The handle of a cotton candy cart is a tube across the end of a shelf. This part holds the tube's front end. Datum: the corner where the shelf's top, front side and end wall meet.

The end wall is 51 mm deep and about 2 mm thick with its backing. It has 5.5 mm holes for M5 × 12 screws, 8 mm in from the front side, 13 and 36 mm down. The screws come from inside the shelf.

The tube is 20 mm across and runs parallel to the end wall, 53 mm out and 13 mm up. Its end lies 2.9 mm in from the shelf's front side. It must neither turn nor slide.

Someone may press 150 N down right beside this part. Hands touch it all day, and it should look finished. 4,000 a year.

A curved arm with a socket and threads, 4,000 times a year, suits zinc die casting. It is tumbled and plated in black chrome, so it needs no cover.

The outside is a horn 20 mm thick, closed at the front and cored from the inner side to walls of 2 to 3 mm, and of 3 to 4 mm round the socket. Faces have 1 to 3° of draft, except the root: it must lie flat on the end wall, so it has none and a slide in the die forms it. A collar adds 6 mm, so the blind socket is 23.5 mm deep. It narrows from 21 mm at the mouth to 20.1 at the bottom. An M4 set screw through the nose stops the tube from turning and sliding.

The root bears on the end wall over its full 51 mm. Pivoting on the heel, 150 N at 53 mm pulls the upper screw with 181 N. Both M5 threads sit in bosses and are drilled 13.5 mm deep, more than the 10 mm that the screws reach.

CAD program (CadQuery, mm):

```python
"""Front bracket."""

import math
import cadquery as cq

SHELF_END = 51
HANDLE_D = 20
HANDLE_OUT = 53
HANDLE_UP = 13
HORN_T, HORN_WALL, HORN_R, HORN_COLLAR, HORN_HEEL = 20, 2.5, 14, 6, 11
HORN_SCREW_Y, HORN_SCREW_DROPS, HORN_THREAD = 8, (13, 36), 12
HANDLE_SCREW, HANDLE_SCREW_IN, HANDLE_SCREW_TURN = 4, 12, 205  # set screws under the horns' noses


def turned(*points):
    return cq.Workplane("XZ").polyline(points).close().revolve(360, (0, 0, 0), (0, 1, 0))


def toward(centre, radius, point):
    """Point of a circle on the ray from its centre through the given point."""
    return centre + (point - centre).normalized() * radius


def lower_meeting(centre, radius, other, other_radius):
    """Lower one of the two points where two circles meet."""
    span = (other - centre).Length
    along = (other - centre).normalized()
    across = cq.Vector(-along.y, along.x, 0)
    a = (radius**2 - other_radius**2 + span**2) / (2 * span)
    h = math.sqrt(radius**2 - a**2)
    return min((centre + along * a + across * s for s in (-h, h)), key=lambda point: point.y)


def horn_arcs():
    nose = cq.Edge.makeCircle(HORN_R, cq.Vector(-HANDLE_OUT, HANDLE_UP, 0), angle1=25, angle2=210)
    neck = cq.Edge.makeTangentArc(nose.startPoint(), nose.tangentAt(0) * -1, cq.Vector(-20, 0, 0))
    belly = cq.Edge.makeTangentArc(nose.endPoint(), nose.tangentAt(1), cq.Vector(-32, -40, 0))
    heel = cq.Edge.makeTangentArc(belly.endPoint(), belly.tangentAt(1), cq.Vector(-HORN_HEEL, -SHELF_END, 0))
    return nose, neck, belly, heel


def horn_outline():
    nose, neck, belly, heel = horn_arcs()
    root = cq.Wire.makePolygon(
        [cq.Vector(*p) for p in [(-HORN_HEEL, -SHELF_END, 0), (5, -SHELF_END, 0), (5, 0, 0), (-20, 0, 0)]]
    )
    return cq.Wire.assembleEdges([nose, belly, heel, *root.Edges(), neck])


def pocket_outline():
    """Mouth of the pocket: a wall inside the horn's outline, clear of the grip, with rounded corners there."""
    wall, bite, r = HORN_WALL - 0.5, HORN_R - 0.2, 1.5
    _, neck, belly, heel = horn_arcs()
    grip = cq.Vector(-HANDLE_OUT, HANDLE_UP, 0)
    neck_c, neck_r = neck.arcCenter(), neck.radius() + wall
    belly_c, belly_r = belly.arcCenter(), belly.radius() - wall
    heel_c, heel_r = heel.arcCenter(), heel.radius() - wall
    neck_end = cq.Vector(-20, 0, 0)
    belly_end = cq.Vector(-32, -40, 0)

    upper = lower_meeting(grip, bite + r, neck_c, neck_r + r)
    lower = lower_meeting(grip, bite + r, belly_c, belly_r - r)
    bottom = wall - SHELF_END
    heel_end = cq.Vector(heel_c.x - math.sqrt(heel_r**2 - (bottom - heel_c.y) ** 2), bottom, 0)

    arcs = [  # centre, radius, end
        (neck_end, wall, toward(neck_c, neck_r, neck_end)),
        (neck_c, neck_r, toward(neck_c, neck_r, upper)),
        (upper, r, toward(grip, bite, upper)),
        (grip, bite, toward(grip, bite, lower)),
        (lower, r, toward(belly_c, belly_r, lower)),
        (belly_c, belly_r, toward(belly_c, belly_r, belly_end)),
        (heel_c, heel_r, heel_end),
    ]
    outline = cq.Workplane("XY").moveTo(-HORN_WALL, -wall).lineTo(-20, -wall)
    start = cq.Vector(-20, -wall, 0)
    for centre, radius, end in arcs:
        outline = outline.threePointArc(toward(centre, radius, (start + end) * 0.5), end)
        start = end
    return outline.lineTo(-HORN_WALL, bottom).close().val()


def tapered(outline, depth, taper):
    """Solid that narrows from the outline at the inner side towards the show face."""
    tip = outline.offset2D(-depth * math.tan(math.radians(taper)), "intersection")[0]
    solid = cq.Solid.makeLoft(
        [
            outline.moved(cq.Location(cq.Vector(0, 0, HORN_T))),
            tip.moved(cq.Location(cq.Vector(0, 0, HORN_T - depth))),
        ]
    )
    return cq.Workplane(obj=solid)


def horn():
    """Handle bracket: its show face lies on z = 0, its root on x = 0; it is cored from the inner side."""
    grip = (-HANDLE_OUT, HANDLE_UP, 0)
    pocket = tapered(pocket_outline(), HORN_T - HORN_WALL, 1.5).faces("<Z").edges().fillet(0.8)
    body = tapered(horn_outline(), HORN_T, 1).faces("<Z").edges().fillet(1.5).cut(pocket)

    # screw bosses
    boss_sketch = (
        cq.Sketch()
        .push([(0, -drop) for drop in HORN_SCREW_DROPS])
        .rect(2 * HORN_THREAD + 8, 10)
        .reset()
        .vertices()
        .fillet(2)
    )
    bosses = (
        cq.Workplane("XY", origin=(0, 0, HORN_WALL))
        .placeSketch(boss_sketch)
        .extrude(HORN_SCREW_Y + 5 - HORN_WALL, taper=2)
    )
    body = body.union(bosses).cut(cq.Workplane("XY").box(40, 200, 100, centered=(False, True, True)))

    # collar and socket for the tube
    collar = turned(
        (0, HORN_T), (HORN_R - 0.3, HORN_T), (HORN_R - 0.6, HORN_T + HORN_COLLAR), (0, HORN_T + HORN_COLLAR)
    )
    socket = turned(
        (0, HORN_WALL),
        (HANDLE_D / 2 + 0.05, HORN_WALL),
        (HANDLE_D / 2 + 0.5, HORN_T + HORN_COLLAR),
        (0, HORN_T + HORN_COLLAR),
    )
    return body.union(collar.translate(grip)).cut(socket.translate(grip))


def make_rear_bracket():
    root_holes = (  # M5
        cq.Workplane("YZ")
        .pushPoints([(-drop, HORN_SCREW_Y) for drop in HORN_SCREW_DROPS])
        .circle(5 / 2)
        .extrude(HORN_THREAD + 1.5, both=True)
    )
    turn = math.radians(HANDLE_SCREW_TURN)
    handle_seat = cq.Plane(
        origin=(-HANDLE_OUT, HANDLE_UP, HANDLE_SCREW_IN),
        xDir=(0, 0, 1),
        normal=(math.cos(turn), math.sin(turn), 0),
    )
    screw_hole = cq.Workplane(handle_seat).circle(HANDLE_SCREW / 2).extrude(HORN_R + 1)  # M4
    return horn().cut(root_holes).cut(screw_hole)


result = make_rear_bracket().mirror("XY")
```
